- Job: steady the lower end of a swing-away wheelchair legrest against the chair's front post.
- Datum: the axis of the legrest's upright, a 25 mm aluminium tube to which this part is welded.
- The chair post is 25.4 mm in diameter, parallel to the upright, its axis 36.5 mm behind.
- The legrest swings about the post's axis, and lifts up and away forward. The part must allow both.
- Load: 3.0 kN straight back onto the post, with 1.05 kN sideways.
- Room: the lowest 40 mm of the upright, above a catch plate.
- Outdoor use; 3,000 a year.

A constant section does the whole job, so this is a 25 mm length sawn from an extruded 6061 profile, with no machining.

The cradle is 26 mm wide for the 25.4 mm post, and its front touches the post at the given spacing. Being round, it turns about the post as the legrest swings. Its tips reach only 3 mm past the post's axis and its sides run parallel there, so it comes away forward; they still hold the post against the side load. Average pressure is 3,000/(25.4 × 25) = 4.7 MPa.

A neck 18 mm wide, flared with 8 mm radii, joins the 4 mm cradle wall to the upright. A hollow in the flare avoids a thick lump in the extrusion; it thins the cradle wall to 2.8 mm at the middle, where the post bears. Rounded feet widen the base that is welded to the tube. Tips are rounded to 1 mm. After welding it is heat treated to T6 and powder coated with the frame.

CAD program (CadQuery, mm):

```python
"""Saddle."""

import cadquery as cq

tube_d = 25
chair_x, chair_d = 36.5, 25.4  # the chair's front tube, 1 inch with a 19.2 bore
saddle_l = 25
saddle_d = 26
saddle_wall = 4
saddle_neck = 18
saddle_tip = 3
saddle_void, saddle_bead = [(-21, -7), (-15, -3), (-15, 3), (-21, 7)], (-10, 8, 3.5)  # a bead: x, y, radius


def beads(x, y, r):
    return cq.Workplane("XY").pushPoints([(x, -y), (x, y)]).circle(r).extrude(saddle_l)


neck = cq.Workplane("XY").center(-chair_x / 2, 0).rect(chair_x, saddle_neck).extrude(saddle_l)
slot = (
    cq.Workplane("XY")
    .center(chair_d / 2 - chair_x - saddle_d, 0)
    .slot2D(2 * saddle_d, saddle_d)
    .extrude(saddle_l)
)
behind_tips = (
    cq.Workplane("XY")
    .center(-chair_x - saddle_tip - saddle_d, 0)
    .rect(2 * saddle_d, 2 * saddle_d)
    .extrude(saddle_l)
)
void = cq.Workplane("XY").polyline(saddle_void).close().extrude(saddle_l).edges("|Z").fillet(1)
tube = cq.Workplane("XY").circle(tube_d / 2).extrude(saddle_l)

saddle = (
    cq.Workplane("XY")
    .center(-chair_x, 0)
    .circle(saddle_d / 2 + saddle_wall)
    .extrude(saddle_l)
    .union(neck)
    .edges("|Z")
    .filter(lambda e: -chair_x < e.Center().x < -1)
    .fillet(8)
    .cut(slot)
    .cut(behind_tips)
    .cut(void)
    .union(beads(*saddle_bead))
    .cut(tube)
    .edges("|Z")
    .edges("<X")
    .fillet(1)
)

result = saddle
```
